A four-rotor toy aircraft needs a propeller that turns clockwise, seen from above. Children will fly it into things. Heights are measured down from the top of the hub.

- Thrust: 33 g at 14,000 rpm, from about 2.4 mN m. Bursts reach 5 mN m.
- It sits on a key 3.7 mm round with two flats 2.9 mm apart, whose top is 2.2 mm down. The key rises from a 4.8 mm shoulder, 4.8 mm down.
- A 1.4 x 4 mm pan-head screw holds it from above. The head is 2.7 mm across and 1.2 mm high, and must not stand proud.
- A motor cap 9.2 mm across stands 7.5 mm from the axis, its top 7 mm down.
- A guard ring of 42.4 mm inner radius surrounds it.
- Parents replace it with a small screwdriver.
- Two fly on each aircraft and one goes in the box as a spare: 300,000 a year.
- The other two rotors turn anticlockwise. Their propeller is this one's mirror image, sits on the same key, and has a spare in the box too.

Thrust for little torque asks for as large a disc as the guard allows. The blades reach 38 mm, which leaves about 4 mm to the ring.

Polypropylene bends in a collision, and moulding gives the twisted blades at no extra cost. The gate is on the hub, so both blades fill alike. Stress from spinning is low: a blade of 0.30 g, centred 20 mm out, pulls with 0.00030 kg x (1,466 rad/s)² x 0.020 m = 13 N on the 6.8 mm² beside the hub, which is 1.9 N/mm².

- The blades are broadest near the root, 13.4 mm at 11.5 mm radius, and slope there by about 19°. At 32.5 mm the slope is 12°, because the blade moves faster there.
- They are 1.0 mm thick in the middle and 0.6 mm at the edges.
- Their lowest point is 5.5 mm down, 1.5 mm above the motor cap.
- The hub is 7.4 mm across. Its pocket has 0.05 mm a side round the key, so the flats carry the torque.
- A recess of 3.2 x 1.2 mm sinks the screw's head, with 1.0 mm of hub left under it.
- Both blades have a raised letter A on top, 3 mm high and 0.3 mm proud, about 12 mm from the axis. Without it nothing would mark the propeller apart from its anticlockwise twin, and on the wrong rotor it pushes down, so the aircraft tips over at take-off. On one blade alone the letter would put the propeller out of balance.
- The A needs two partners, each 3 mm high and 0.3 mm proud. The twin's designer is asked for a B in its place on both blades, because a mirrored A still reads A. The designer of the aircraft's upper shell is asked for a letter on top of each arm, inward of the motor cap: A at the front left and rear right, B on the other two, so that parents see which goes where.

The model, in FreeCAD:

```python
"""Propeller A."""

import FreeCAD as App
import Part
from FreeCAD import Vector

SEAT_SHOULDER = 26.2
SEAT_TOP = 28.8
KEY_D, KEY_FLATS = 3.8, 3.0
HUB_TOP, HUB_D, HUB_RECESS = 31.0, 7.4, (3.2, 1.2)
BLADE = [(1.5, -3.2, 3.2, 0.7), (4, -3.7, 4.2, 1.4), (6.5, -3.9, 5.9, 2.6), (9, -4, 8.3, 3.9), (11.5, -4, 9.4, 4.5), (14, -4, 9.2, 4.3), (17, -4, 8.8, 3.9),
         (21, -4, 8.1, 3.4), (25, -4, 7.4, 2.9), (29, -4, 6.7, 2.5), (32.5, -4, 6, 2.1), (35.3, -3.9, 5.4, 1.9), (37.1, -3.5, 4.8, 1.7), (38, -2.1, 3.6, 1.3)]
BLADE_T, BLADE_EDGE, BLADE_CAMBER, BLADE_DOWN = 1.0, 0.6, 0.04, 0.2
LETTER_AT, LETTER_RISE = (12, 2.5), 0.3  # middle of the A on a blade, and how far it stands proud
SMALL = (1.4, 1.1, 1.6, 3.2)


def blade_section(r, lead, trail, fall):
    """Points on a blade's camber line at radius r: leading edge, middle, trailing edge."""
    top = -BLADE_DOWN - BLADE_T / 2 - (lead - BLADE[4][1]) * 0.08
    return [Vector(r, lead, top), Vector(r, (lead + trail) / 2, top - fall / 2 + BLADE_CAMBER * (trail - lead)), Vector(r, trail, top - fall)]


def spline(points):
    curve = Part.BSplineCurve()
    curve.interpolate(points)
    return curve.toShape()


def blade():
    wires = []
    for row in BLADE:
        faces = [[p + Vector(0, 0, side * t / 2) for p, t in zip(blade_section(*row), (BLADE_EDGE, BLADE_T, BLADE_EDGE))] for side in (1, -1)]
        wires.append(Part.Wire([spline(faces[0]), Part.makeLine(faces[0][2], faces[1][2]), spline(faces[1][::-1]), Part.makeLine(faces[1][0], faces[0][0])]))
    return Part.makeLoft(wires, True, False, False, 8)


def prism(points, height):
    """An upright prism on z = 0 from (x, y) corners."""
    corners = [Vector(x, y, 0) for x, y in points]
    return Part.Face(Part.makePolygon(corners + corners[:1])).extrude(Vector(0, 0, height))


def two_flats(d, flats, height):
    return Part.makeCylinder(d / 2, height).common(Part.makeBox(d, flats, height, Vector(-d / 2, -flats / 2, 0)))


def half_turn(shape):
    return shape.rotated(Vector(0, 0, 0), Vector(0, 0, 1), 180)


def make_propeller_a():
    """Turns clockwise, seen from above. The flats carry the torque; the screw, tight in the thread that it forms, takes only the lift."""
    low = SEAT_SHOULDER - HUB_TOP
    one_blade = blade()

    # an A with its feet toward the hub, which follows the blade's top
    letter = prism([(-1.5, -1.4), (1.5, -0.3), (1.5, 0.3), (-1.5, 1.4)], -low)
    letter = letter.cut(prism([(-2, -1.05), (0.86, 0), (-2, 1.05)], -low))
    letter = letter.fuse(Part.makeBox(0.5, 1.6, -low, Vector(-0.65 - 0.25, -0.8, 0))).removeSplitter()
    letter = letter.translated(Vector(*LETTER_AT, low))
    letter = letter.common(one_blade.translated(Vector(0, 0, LETTER_RISE)))

    hub = Part.makeCylinder(HUB_D / 2, 2.2, Vector(0, 0, -2.2))
    hub = hub.makeFillet(0.3, [e for e in hub.Edges if e.BoundBox.ZMin > -0.01])
    hub = hub.fuse(Part.makeCone(HUB_D / 2 - 0.5, HUB_D / 2, -2.2 - low, Vector(0, 0, low)))

    propeller = hub.fuse([one_blade, half_turn(one_blade)]).removeSplitter()
    propeller = propeller.fuse([letter, half_turn(letter)]).removeSplitter()  # on both blades, for balance
    propeller = propeller.cut(two_flats(KEY_D, KEY_FLATS, SEAT_TOP - SEAT_SHOULDER).translated(Vector(0, 0, low)))
    propeller = propeller.cut(Part.makeCylinder(SMALL[2] / 2, -low, Vector(0, 0, low)))
    propeller = propeller.cut(Part.makeCylinder(HUB_RECESS[0] / 2, HUB_RECESS[1], Vector(0, 0, -HUB_RECESS[1])))
    return propeller.removeSplitter()


result = make_propeller_a()
Part.show(result)
```
